On top of a drone's mast sits a round housing with a satellite receiver and compass. This is its lower half. z = 0 is the seam with the upper half; 0° is where the lead leaves.

- Upper half: 52 mm across at the seam, 49 mm inside. Three 2.2 x 6.5 mm tapping screws come from below at 18.5 mm radius, at 60°, 180° and 300°, into its bosses.
- Circuit board: 44 mm across, 1.2 mm thick, underside at z = -2.8, clamped by the same screws. Parts under it need 3 mm.
- Lead: 3 mm, its axis on the seam.
- Mast plate: 28 mm across, its top at z = -9, with 1 mm of adhesive tape, 18 mm across, on it. Two 2.5 mm holes at 11 mm radius, at 135° and 285°, set the compass's heading.
- The housing itself must not be magnetic. Calm, dry weather. 2,000 a year.

The housing must be light and must not disturb the compass, so it is moulded in ABS. The floor is 1.5 mm thick, and the wall thickens to 2.5 mm at the seam.

The underside is flat out to 15 mm radius, just wider than the mast plate, and curves up from there to the rim. The floor lies at z = -8, which meets the tape and leaves 3.7 mm under the board's middle. The curve takes that down to 3 mm at 18.9 mm radius and 0.8 mm at the board's edge, so parts 3 mm high must stay within 18.5 mm radius.

Three posts rise to z = -2.8 and carry the board. They are hollow from below, so the screw heads sink out of sight. A floor of 0.9 mm is left at the top; with the board that leaves 4.4 mm of screw for the upper half's bosses.

Two pegs, 2.4 mm across and 2.4 mm long, reach past the tape and 1.4 mm into the plate's holes. They stand 150° apart, so the dish goes on only one way.

A tongue 1 mm high locates the upper half with 0.2 mm of play. It stops short of the lead, where half of a 2.7 mm hole takes the jacket and squeezes it by 0.3 mm. A hole of the jacket's own size, 3 mm, wouldn't grip, and a pull on the lead would reach its wires at the board. The other half of the hole lies in the upper half, whose designer is asked for the same 2.7 mm.

The model, in OpenSCAD:

```openscad
// Puck dish. z = 0 on the seam, for the dome too.

$fn = 180;
eps = 0.01;

PEG_D = 2.4;
PEG_L = 2.4;
TONGUE = 1;
TONGUE_PLAY = 0.2;
WELL_D = 4.6;
WELL_FLOOR = 0.9;
TAPPING_CLEAR = 2.4;
PUCK_PEG_R = 11;
PUCK_PEG_ANGLES = [90, 240];
PUCK_R = 26;
PUCK_FLAT_R = 15;
PUCK_WALL = 1.5;
DISH_H = 8;
PUCK_SCREW_R = 18.5;
PUCK_SCREW_ANGLES = [60, 180, 300];
PUCK_TURN = -45;
PUCK_LEAD_D = 3;
PUCK_LEAD_GRIP = 0.3;  // the hole is this much smaller than the lead's jacket, in the dome too
CURVE_STEPS = 48;

function bezier(a, b, c, d, t) =
    pow(1 - t, 3) * a + 3 * t * pow(1 - t, 2) * b + 3 * t * t * (1 - t) * c + pow(t, 3) * d;

module polar(r, degrees) {
    translate([r * cos(degrees), r * sin(degrees), 0]) children();
}

// Hangs from z = 0, past the tape and into a hole.
module peg() {
    rotate_extrude()
        polygon([[0, eps], [PEG_D / 2, eps], [PEG_D / 2, 0.4 - PEG_L], [PEG_D / 2 - 0.4, -PEG_L], [0, -PEG_L]]);
}

// A flat middle that curves into an upright rim at z = 0; it hangs if depth is negative.
// The rim goes on upwards by over.
module bowl(flat_r, rim_r, depth, over = 0) {
    rotate_extrude()
        polygon([
            for (i = [0 : CURVE_STEPS])
                bezier([rim_r, 0], [rim_r - 0.4, 0.6 * depth],
                       [flat_r + 0.55 * (rim_r - flat_r), depth], [flat_r, depth], i / CURVE_STEPS),
            [0, depth],
            [0, over],
            if (over > 0) [rim_r, over]
        ]);
}

// Half of the lead's hole lies in the dish, half in the dome.
module puck_lead_way() {
    translate([PUCK_R - 4, 0, 0])
        rotate([90, 0, 90])
            cylinder(d = PUCK_LEAD_D - PUCK_LEAD_GRIP, h = 8);
}

PUCK_BOARD_Z = -2.8;  // of its underside, from the seam

module dish_room() {
    difference() {
        bowl(PUCK_FLAT_R, PUCK_R - PUCK_WALL - 1, PUCK_WALL - DISH_H, over = eps);
        for (a = PUCK_SCREW_ANGLES)
            polar(PUCK_SCREW_R, a)
                translate([0, 0, PUCK_BOARD_Z - DISH_H])
                    cylinder(r1 = WELL_D / 2 + 1.2, r2 = WELL_D / 2 + 1.1, h = DISH_H);
    }
}

tongue = PUCK_R - PUCK_WALL;

module tongue_ring() {
    rotate([0, 0, 8])
        rotate_extrude(angle = 344)
            polygon([
                [tongue - 1, -eps],
                [tongue - TONGUE_PLAY, -eps],
                [tongue - TONGUE_PLAY, 0],
                [tongue - 2 * TONGUE_PLAY, TONGUE],
                [tongue - 1, TONGUE]
            ]);
}

module screw_well() {
    translate([0, 0, PUCK_BOARD_Z - WELL_FLOOR - DISH_H])
        cylinder(r1 = WELL_D / 2 + 0.1, r2 = WELL_D / 2, h = DISH_H);
    translate([0, 0, -DISH_H - 1])
        cylinder(d = TAPPING_CLEAR, h = DISH_H + 2);
}

module dish() {
    difference() {
        union() {
            difference() {
                bowl(PUCK_FLAT_R, PUCK_R, -DISH_H);
                dish_room();
            }
            tongue_ring();
        }
        for (a = PUCK_SCREW_ANGLES)
            polar(PUCK_SCREW_R, a) screw_well();
        puck_lead_way();
    }
    for (a = PUCK_PEG_ANGLES)
        polar(PUCK_PEG_R, a - PUCK_TURN)
            translate([0, 0, -DISH_H]) peg();
}

dish();
```
